A small robot's hand swings on a servo at the wrist. This piece joins the hand to the servo's shaft. Measure from the middle of the wrist axis, hand downward.

- The servo is 21 mm over its driving horn and its free idler, which floats 0.3 mm along the shaft.
- Horn and idler are 18 mm across. Each has four M2 threads at ±4.95 mm both ways, and M3 in the centre.
- The servo's nose has a 13 mm radius about the axis.
- The hand has a flat seat 17.5 mm below the axis, in a pocket 25.6 mm along the axis and 21.6 mm front to back. M3 threads lie 5 mm before and behind the middle.
- A cap 19.5 mm across seats flat over each end. Its 3 mm stem, 6.5 mm long, must enter the shaft by at least 4 mm.
- Swing ±60°; stall torque 1.2 N·m, from the horn only.
- 200 a year, indoors.

A U of 2 mm 5052-H32, laser-cut and bent at a 2 mm radius, holds horn and idler and needs no tooling. Its slot is set to 21.04 mm on a gauge block after bending. The horn then locates it, and the idler's float takes up the error, so no screw pulls the cheeks inward.

The web lies 15.5 mm below the axis, flat on the hand's seat. Low round-headed M3 screws, 1.65 mm high, still pass the servo's nose by about 1 mm.

Outside, the U is 25.04 mm wide and 21 mm deep, which drops into the pocket. The M2 holes are countersunk so that the caps seat flat. A 3.1 mm hole in each cheek lets the cap's stem keep it centred, with 4.5 mm of stem in the shaft.

One cheek takes the whole stall torque and twists the web with it: 3 × 1200 / (21 × 2²) = 43 MPa of shear, which the sheet bears easily. Stiffness and fit decide the sheet, not strength.

CAD program (build123d, mm):

```python
"""Wrist yoke."""

from build123d import *

SPAN = 21  # over horn and idler
HORN_PCD = 14
SHEET, BEND_R = 2, 2
CHEEK_R = 10.5
FORK_PLAY = 0.04
FORK = SPAN + FORK_PLAY
YOKE_W = FORK + 2 * SHEET
PILOT = 3.1  # a cheek is centred by an M3 screw, or a cap's stem, in the end of the shaft
ARM_YOKE = 15.5
WRIST_EAR = 3  # from the axis up to the centre of the cheeks' round tops; longer cheeks would meet the brake's punch
YOKE_HOLES = [(0, -5), (0, 5)]
M2_CLEAR = 2.2
M2_SINK = 4.5
M3_CLEAR = 3.4
CUT = Mode.SUBTRACT
DOWN = (Align.CENTER, Align.CENTER, Align.MAX)


def facing(origin, z_dir, x_dir=None):
    """A place whose z points along z_dir."""
    return Plane(origin, x_dir=x_dir or ((0, 1, 0) if abs(Vector(z_dir).X) > 0.9 else (1, 0, 0)), z_dir=z_dir).location


HORN_HOLES = [(u * HORN_PCD / 8**0.5, v * HORN_PCD / 8**0.5) for u in (-1, 1) for v in (-1, 1)]


def sunk_holes(places, thick=SHEET):
    """Countersunk holes for M2 through the sheet, at places on its face."""
    sink = (M2_SINK - M2_CLEAR) / 2
    with BuildPart() as hole:
        Cylinder(M2_CLEAR / 2, thick, align=DOWN)
        Cone(M2_CLEAR / 2, M2_SINK / 2, sink, align=DOWN)
    return [hole.part.moved(place) for place in places]


def on_cheeks(x, sides=(-1, 1)):
    """Places of the horn screws on the faces at -x and x."""
    return [facing((s * x, y, z), (s, 0, 0)) for s in sides for y, z in HORN_HOLES]


def folds(plane, inner, length):
    """The two bends of a channel. On plane, the web's inner face lies on the x axis and the flanges rise toward +y, inner apart."""
    with BuildPart() as bends:
        with BuildSketch(plane):
            with Locations((inner / 2 - BEND_R, BEND_R)):
                Circle(BEND_R + SHEET)
                Circle(BEND_R, mode=CUT)
                Rectangle(10, 10, align=(Align.MIN, Align.MAX), mode=Mode.INTERSECT)
            mirror(about=Plane.YZ)
        extrude(amount=length)
    return bends.part


FLAT = FORK / 2 - BEND_R  # half the flat of a channel's web
depth = ARM_YOKE
ear = WRIST_EAR

with BuildPart() as part:
    with BuildSketch(Plane.YZ.offset(FORK / 2)):
        with Locations((0, ear)):
            Circle(CHEEK_R)
            Rectangle(2 * CHEEK_R, depth + ear - BEND_R, align=(Align.CENTER, Align.MAX))
        Circle(PILOT / 2, mode=CUT)
    extrude(amount=SHEET)
    mirror(about=Plane.YZ)
    add(folds(Plane((0, CHEEK_R, -depth), (1, 0, 0), (0, -1, 0)), FORK, 2 * CHEEK_R))
    with BuildSketch(Plane.XY.offset(-depth)):
        Rectangle(2 * FLAT, 2 * CHEEK_R)
        with Locations(*YOKE_HOLES):
            Circle(M3_CLEAR / 2, mode=CUT)
    extrude(amount=-SHEET)
    add(sunk_holes(on_cheeks(YOKE_W / 2)), mode=CUT)

result = part.part
```
